A water cannon is aimed by two worm gears, and must keep its aim when the power is off. Design the worm, one kind for both.

- Datum: the point on the worm's axis opposite the wheel's centre; plus is toward the motor.
- Wheel: bronze, 50 teeth, normal module 2, helix 4.8°, pitch diameter 100.35 mm, 20 mm wide, 62.2 mm from axis to axis. One turn of the worm moves it by one tooth.
- Worst torque at the wheel: 91 N m, either way.
- Angular contact bearings: 12 × 28 × 8 from −39 to −31, and 15 × 32 × 9 from +53 to +62.
- The housing's bore between them is 30 mm. The worm enters from the motor's end.
- A lip seal for a 12 mm shaft lies from −46 to −41.
- The motor's shaft ends in a tang 5 mm thick, from +63.5 to +70.5.
- A hand knob with a 12.1 mm bore is held at −64 by an M5 set screw.
- Grease; 200 a year.

One tooth per turn means a single thread. The wheel takes 50.2 mm of the 62.2, which leaves a pitch diameter of 24 mm and a lead angle of 4.8°. The wheel can't drive it back as long as friction stays above about tan 4.8° × cos 20° = 0.08. Vibration may lower that, so it must be tested.

The flanks slide on bronze under 91/0.0502 = 1.8 kN. The worm is therefore of 16MnCr5, turned and threaded on the lathe, case-hardened and polished. The seats are ground after hardening.

The thread is 40 mm long and 28 mm across, so it passes the 30 mm bore. Shoulders at −31 and +53 carry its thrust into one bearing or the other. The 15 mm seat is a light press fit. The 12 mm end is 0.01 mm under size, so that bearing slides on, and the shaft runs on through the seal to −74 for the knob.

A slot of 5.1 mm, 7 deep, takes the tang. A flat round −64 gives the set screw its seat.

The model, in build123d:

```python
"""Worm."""

import math
from build123d import *

BEARINGS = {7001: (12, 28, 8), 7002: (15, 32, 9), 6002: (15, 32, 9), 6008: (40, 68, 15), 6204: (20, 47, 14), 16006: (30, 55, 9), 61905: (25, 42, 9), 71815: (75, 95, 10)}
LIGHT_PRESS = 0.012
SLIP = 0.01
MODULE = 2
WORM_D = 24
WORM_L = 40
LEAD_ANGLE = math.degrees(math.asin(MODULE / WORM_D))
WORM_LEAD = math.pi * MODULE / math.cos(math.radians(LEAD_ANGLE))
WORM_ENDS = (-46, 60)
WORM_FLOOR = -39
ADAPTER_T = 14
TANG = 5
TANG_DEPTH = 7
GEARMOTOR_Z = WORM_ENDS[1] + ADAPTER_T
TANG_SLOT = TANG + 0.1
KNOB_SCREW_Z = -64


def section(outside, inside=(), edge=0.5):
    """Half section of a round piece about Z. Rows are (d, z0, z1), or (d0, d1, z0, z1) for a cone. Square edges are broken, except at grooves."""
    def run(rows, way):
        rows = [r if len(r) == 4 else (r[0], *r) for r in rows]
        groove = [0 < k < len(rows) - 1 and r[3] - r[2] < 5 and way * rows[k - 1][1] > way * r[0] < way * rows[k + 1][0] for k, r in enumerate(rows)] + [False]
        return [p for k, (d0, d1, z0, z1) in enumerate(rows) for p in ((Vector(d0 / 2, z0), groove[k - 1]), (Vector(d1 / 2, z1), groove[k + 1]))]

    low, high, bores = outside[0][-2], outside[-1][-1], []
    for row in inside:
        bores += [(0, low, row[-2])] * (row[-2] > low) + [row]
        low = row[-1]
    points = run(outside, 1) + run(bores + [(0, low, high)] * (high > low), -1)[::-1]
    points = [p for k, p in enumerate(points) if (p[0] - points[k - 1][0]).length > 1e-6]
    corners = []
    for k, (p, sharp) in enumerate(points):
        a, b = p - points[k - 1][0], points[(k + 1) % len(points)][0] - p
        broken = edge and not sharp and p.X > 0 and a.normalized().cross(b.normalized()).Z > 0.999 and min(a.length, b.length) > 2 * edge
        corners += [p - a.normalized() * edge, p + b.normalized() * edge] if broken else [p]
    return Plane.XZ * Face(Wire.make_polygon(corners))


def outline(points):
    """A polygon through (u, v), or (u, v, radius) where the corner is round."""
    with BuildSketch() as shape:
        Polygon(*[p[:2] for p in points], align=None)
        for p in points:
            if len(p) > 2 and p[2]:
                fillet(shape.vertices().sort_by_distance((*p[:2], 0))[0], p[2])
    return shape.sketch


def block(x, y, z, mode=Mode.ADD):
    with Locations((x[0], y[0], z[0])):
        Box(x[1] - x[0], y[1] - y[0], z[1] - z[0], align=Align.MIN, mode=mode)


def worm_blank():
    root, low, high = WORM_D - 2.5 * MODULE - 0.4, WORM_FLOOR + BEARINGS[7001][2], WORM_ENDS[1] - 7
    return section([(12 - SLIP, -74, low), (16, low, low + 2), (root, low + 2, -WORM_L / 2), (WORM_D + 2 * MODULE, -WORM_L / 2, WORM_L / 2), (root, WORM_L / 2, high), (15 + LIGHT_PRESS, high, GEARMOTOR_Z - 4)])


width = lambda r: WORM_LEAD / 4 + (r - WORM_D / 2) * math.tan(math.radians(20))
root, top = WORM_D / 2 - 1.25 * MODULE, WORM_D / 2 + MODULE + 0.5
gap = Plane.XZ * outline([(root, -width(root)), (top, -width(top)), (top, width(top)), (root, width(root))])
turn = Solid.sweep(gap.face(), Wire([Edge.make_helix(WORM_LEAD, WORM_LEAD, WORM_D / 2)]), is_frenet=True)
with BuildPart() as worm:
    revolve(worm_blank().rotate(Axis.Z, 90), Axis.Z)
    for k in range(-4, 4):
        add(Pos(0, 0, k * WORM_LEAD) * turn, mode=Mode.SUBTRACT, clean=False)
    block((-10, 10), (-TANG_SLOT / 2, TANG_SLOT / 2), (GEARMOTOR_Z - 4 - TANG_DEPTH, GEARMOTOR_Z), Mode.SUBTRACT)  # takes the motor's tang
    block((5, 10), (-10, 10), (KNOB_SCREW_Z - 4, KNOB_SCREW_Z + 4), Mode.SUBTRACT)  # for the knob's set screw

result = worm.part
```
